Two 12 V lead batteries sit side by side between the side plates of a mobile machine. Each is 166 mm wide, 175 mm long, 125 mm high and weighs 8.2 kg. Design what they stand in, 200 a year.

Datum: the top of the chassis floor at its front edge, on the centreline. The batteries' middle is 156 mm back. Foam pads take 4 mm between them and at each outer side. Four M6 threads in the floor, 85 mm either side of centre and 46 and 266 mm back, also take the hold-down straps.

The side plates, 370 mm apart, have openings from 115 mm ahead of the datum to 190 mm behind, 26 to 161 mm high; hands and splashes must be kept out there. A tank slopes overhead: its underside is 131 mm up at the datum and rises 15 degrees rearward. Brackets 6 mm thick lie under it, their legs 357 mm apart.

The chassis floor carries the batteries' weight, so this part only has to locate them and screen them from the sides. Steel sheet of 2 mm, laser cut, folded twice and powder coated, does both.

The floor is 344 mm wide inside: two batteries at 166 mm and three pads at 4 mm. It runs 280 mm back and has four 6.6 mm holes, so the strap screws clamp the tray as well and it needs none of its own.

The side walls do the screening. They follow the tank's slope, 14 mm below its inner floor, which clears the brackets. They also reach 125 mm ahead of the chassis floor, behind the foremost openings. Only the top tip of the front one stays uncovered. Over the walls the tray is 348 mm wide, so it fits between the bracket legs with 4.5 mm on each side.

The part in FreeCAD (millimetres):

```python
"""Battery tray, in the machine's frame: y runs rearward and z up from the ground. The brief's datum lies at (0, 320, 474)."""

import FreeCAD as App
import Part
from FreeCAD import Vector
from math import radians, tan

CLEAR = {3: 3.4, 4: 4.5, 5: 5.5, 6: 6.6, 8: 9, 10: 11, 12: 13.5}


def grid(xs, ys):
    return [(x, y) for y in ys for x in xs]


def pair(half, middle=0):
    return (middle - half, middle + half)


FLOOR_Z = 474
FLOOR_Y = (320, 786)
TANK_Y = (232, 600)
TANK_LOW = 583
TANK_SLOPE = 15
TRAY_T, BATTERY, BATTERY_Y = 2, (166, 175, 125), 476
PAD_SQUEEZED = 4
STRAP_REACH = 110
BATTERY_X = (BATTERY[0] + PAD_SQUEEZED) / 2
TRAY_HALF = BATTERY_X + BATTERY[0] / 2 + PAD_SQUEEZED
STRAP_HOLES = grid(pair(BATTERY_X), pair(STRAP_REACH, BATTERY_Y))
TANK_FALL = tan(radians(TANK_SLOPE))
OVERRUN = 10


def tank_floor(y):
    return TANK_LOW + (y - TANK_Y[0]) * TANK_FALL


def fillet_at(shape, centres, r):
    """Round the edges whose middles lie at the given points."""
    edges = [e for e in shape.Edges if any((e.CenterOfMass - c).Length < 1e-3 for c in centres)]
    return shape.makeFillet(r, edges)


def trough(half, low, high, start, end, r):
    """Block along y with its two lower long edges rounded."""
    block = Part.makeBox(2 * half, end - start, high - low, Vector(-half, start, low))
    return fillet_at(block, [Vector(x, (start + end) / 2, low) for x in pair(half)], r)


TRAY_Z = FLOOR_Z + TRAY_T

(y0, y1), nose = (FLOOR_Y[0], TANK_Y[1]), 195

# Bent sheet: inside radius 2, outside radius 2 + TRAY_T
high = tank_floor(y1)
outside = trough(TRAY_HALF + TRAY_T, FLOOR_Z, high, nose, y1 + OVERRUN, 2 + TRAY_T)
inside = trough(TRAY_HALF, TRAY_Z, high, nose, y1 + OVERRUN, 2)
sheet = outside.cut(inside)

# Side outline, with the walls' free corners rounded
rounded = [(y1, tank_floor(y1) - 14), (nose + 15, tank_floor(nose + 15) - 14), (nose, TRAY_Z + 12)]
outline = [(y0, FLOOR_Z - OVERRUN), (y1, FLOOR_Z - OVERRUN), *rounded, (y0, TRAY_Z + 12)]
reach = TRAY_HALF + TRAY_T + OVERRUN
points = [Vector(-reach, y, z) for y, z in outline]
side = Part.Face(Part.makePolygon(points + points[:1])).extrude(Vector(2 * reach, 0, 0))
side = fillet_at(side, [Vector(0, y, z) for y, z in rounded], 5)

part = sheet.common(side)
holes = [Part.makeCylinder(CLEAR[6] / 2, TRAY_T + 2, Vector(x, y, FLOOR_Z - 1)) for x, y in STRAP_HOLES]
part = part.cut(holes)

result = part.removeSplitter()
Part.show(result)
```
